Please design the retainer for the lower ball bearing of a small vertical pump motor. When the pump's outlet is shut, the impeller pushes the shaft upward with 300 N, and this part must hold the bearing's outer ring down without any play.

Datum is the deck face round the bearing, on the shaft axis. The bearing is 40 mm outside and stands 0.2 mm above the deck. Keep off its inner ring and the seal's lip, which lie inside 32 mm diameter; a 22 mm shaft collar turns there. The deck has three M4 threads on a 72 mm circle, evenly spaced, and is flat out to 96 mm diameter. The motor's winding starts 18 mm above it.

The place is dry and warm, with some condensate. 10,000 a year.

The outer ring must be clamped, not just covered, so a stiff flat ring is drawn down over the proud bearing. I blank it from 3 mm S235 strip and zinc plate it against condensate.

The 33 mm hole clears the seal's lip and laps the bearing's edge by 3.5 mm. The outside is 86 mm, which gives 4.7 mm of metal beyond the 4.5 mm screw holes and stays 5 mm inside the deck's edge.

Drawn fully down, the plate bends by 0.2 mm. As a ring held at the screw circle it then presses with about 0.2 × 210,000 × 3³ / (0.67 × 36²) = 1.3 kN, an estimate, but well over the 300 N thrust. Each screw sees only 100 N of that thrust. With M4 socket heads on top, the stack is about 7 mm high, clear of the winding.

CAD program (OpenSCAD, mm):

```openscad
// Bearing plate.

$fn = 180;

PLATE_D = 86;
PLATE_HOLE = 33;
PLATE_T = 3;
PLATE_PCD = 72;
CLEAR = 4.5;  // M4 clearance

module outline() {
    circle(d = PLATE_D);
}

module holes() {
    circle(d = PLATE_HOLE);
    for (a = [60, 180, 300])
        rotate(a)
            translate([PLATE_PCD / 2, 0])
                circle(d = CLEAR);
}

linear_extrude(height = PLATE_T)
    difference() {
        outline();
        holes();
    }
```
